This bush guides an anodised aluminium sleeve that slides 52.5 mm up and down in a chest compressor and must not turn, against up to 1.5 N·m. The sleeve is 46 mm in diameter, with four lengthwise grooves 6 mm wide whose floors lie 21.7 mm from the axis. The seat is a 54 mm bore in an aluminium housing, with a shoulder at its upper end and its mouth 31 mm below; a 2 mm felt wiper needs room under the bush, and two opposite M5 set screws enter 6 mm below the shoulder. A spring sets the sleeve's collar down on the bush, through an O-ring of 45 mm bore and 2 mm cord, with 28 N. It runs dry from -20 to 70 °C. Yearly need: 1,500.

Acetal slides dry on anodised aluminium and turns well from tube. The bush is 26.5 mm long, which leaves 4.5 mm at the mouth for the wiper and its lip.

The round bore, 46.1 mm, does the guiding with 0.05 mm a side. Four broached keys, 5.5 mm wide, stand in the sleeve's grooves with 0.25 mm a side and only stop it turning: 1.5 / (4 x 0.0225) = 17 N on each.

Acetal shrinks more than aluminium. From 20 to -20 °C the bore would lose 40 x 87e-6 x 46 = 0.16 mm against the sleeve, more than its 0.1 mm of play, and a closed ring would grip. A 2 mm slit lets it open. At 70 °C the same slit lets it grow round its seat without closing on the sleeve.

Two 5.3 mm holes take the set screws, which hold the bush against the landing sleeve.

The model, in OpenSCAD:

```openscad
// Sleeve bush, upright on the z axis: the seat's shoulder is at z = 370, and its mouth at z = 339.

$fn = 96;

SLEEVE_D = 46;
GROOVE_W = 6;
GROOVE_FLOOR = 21.7;
BUSH_PLAY = 0.05;
GROOVE_PLAY = 0.25;
BUSH_SLIT = 2;
BUSH_HOLE_PLAY = 0.3;

// set screws pin the bush in its seat
SLEEVE_BUSH_D = 54;
SLEEVE_BUSH_Z = 343.5;
SLEEVE_BUSH_TOP = 370;
BUSH_SCREW_Z = 364;
BUSH_FIT = 0.03;

eps = 0.01;

// A piece revolved about z from [diameter, z] corners.
module turned(profile) {
    rotate_extrude()
        polygon([for (p = profile) [p[0] / 2, p[1]]]);
}

module radial(r0, r1, z, d, angles) {
    for (a = angles)
        rotate([0, 0, a])
            translate([r0, 0, z])
                rotate([0, 90, 0])
                    cylinder(d = d, h = r1 - r0);
}

module rounded_rectangle(x, y, r) {
    offset(r = r)
        square([x - 2 * r, y - 2 * r], center = true);
}

module sleeve_section(d, play = 0) {
    difference() {
        circle(d = d);
        for (a = [45 : 90 : 315])
            rotate(a)
                translate([GROOVE_FLOOR + play + 5, 0])
                    rounded_rectangle(10, GROOVE_W - 2 * play, 0.5);
    }
}

function bush_outline(d, low, high) =
    [[d - 1, low], [d, low + 0.5], [d, high - 0.5], [d - 1, high]];

module sleeve_bush() {
    outline = bush_outline(SLEEVE_BUSH_D - BUSH_FIT, SLEEVE_BUSH_Z, SLEEVE_BUSH_TOP);
    height = SLEEVE_BUSH_TOP - SLEEVE_BUSH_Z;

    difference() {
        turned(concat([[0, SLEEVE_BUSH_Z]], outline, [[0, SLEEVE_BUSH_TOP]]));

        translate([0, 0, SLEEVE_BUSH_Z - eps])
            linear_extrude(height = height + 2 * eps)
                sleeve_section(SLEEVE_D + 2 * BUSH_PLAY, GROOVE_PLAY);

        radial(20, 30, BUSH_SCREW_Z, 5 + BUSH_HOLE_PLAY, [90, 270]);

        // slit
        translate([0, -BUSH_SLIT / 2, SLEEVE_BUSH_Z - 2 * eps])
            cube([SLEEVE_BUSH_D, BUSH_SLIT, height + 4 * eps]);
    }
}

sleeve_bush();
```
